Inside a combat robot, a partition shuts the battery and controllers off from the weapon bay, where chips fly. It also carries the main fuse, whose studs are live at 22.2 V. One a year.

Datum: y to the left of the centre line, z up from the ground, in mm.

- Room: side walls at y ±92, floor top at z 7, lid underside at z 63.
- The 3 mm floor has four slots, 3.4 mm by 14.6 mm across the robot, centred at y ±20 and ±68.
- A nut block behind it takes an M4 screw at (0, 18).
- The fuse holder takes M4 screws at (14, 52) and (44, 52).
- Three motor leads, 3.5 mm thick, cross at y −58, −52 and −46. They must stay near the lid, clear of a spinning motor, and lift out without unsoldering.

Live studs rule out bare metal, and flying chips rule out anything brittle. Polycarbonate insulates, takes a blow without shattering and weighs less than half as much as aluminium. A 3 mm sheet is routed to shape.

The plate is 183.6 mm wide, 0.2 mm clear of each wall, and fills the full height from floor to lid. Four 12.6 mm tabs drop into the floor, so a single screw at the foot is enough to hold it.

A router leaves round inside corners. They are drawn at 0.8 mm, and the floor's slots are long enough to clear them beside the tabs.

The leads lie in three slots open at the top, 3.7 mm wide and 5 mm deep. They drop in before the lid closes, and the lid then keeps them there. Screw holes are 5 mm for M4.

The model, in build123d:

```python
"""Bulkhead. Shuts the electrics off from the weapon, from wall to wall and from floor to lid; drawn in (y, z)"""

from build123d import *

SIDES = (-1, 1)
PLATE = 3
BOX_HALF = 95
BOX_BOTTOM, BOX_TOP = 4, 66
FLOOR_Z, LID_Z, WALL_Y = BOX_BOTTOM + PLATE, BOX_TOP - PLATE, BOX_HALF - PLATE
PLAY = 0.2  # off each side wall, and in all across a lead's slot
ROUTED_CORNER = 0.8
FINGER = 12.6
GRID_HOLE = 5
BULKHEAD_TABS_Y = (-68, -20, 20, 68)
LEAD_SLOT_Y, LEAD_SLOT_DEPTH = -52, 5  # three slots in the bulkhead hold the weapon motor's leads off its bell
BLOCK_UP = 11
MR60_POLES = 6
FUSE_Y = 29
FUSE_SCREWS = 30
AWG14 = 3.5
FUSE_HOLES = [(FUSE_Y + way * FUSE_SCREWS / 2, LID_Z - BLOCK_UP) for way in SIDES]
LEAD_SLOTS_Y = [LEAD_SLOT_Y + k * MR60_POLES for k in (-1, 0, 1)]

with BuildPart() as wall:
    with BuildSketch() as outline:
        with Locations((0, (FLOOR_Z + LID_Z) / 2)):
            Rectangle(2 * (WALL_Y - PLAY), LID_Z - FLOOR_Z)
        with Locations(*[(y, FLOOR_Z) for y in BULKHEAD_TABS_Y]):
            Rectangle(FINGER, 2 * PLATE)
        fillet(outline.vertices(), ROUTED_CORNER)
        with Locations(*[(y, LID_Z) for y in LEAD_SLOTS_Y]):
            SlotOverall(2 * LEAD_SLOT_DEPTH, AWG14 + PLAY, rotation=90, mode=Mode.SUBTRACT)
        with Locations((0, FLOOR_Z + BLOCK_UP), *FUSE_HOLES):
            Circle(GRID_HOLE / 2, mode=Mode.SUBTRACT)
    extrude(amount=PLATE)

result = wall.part
```
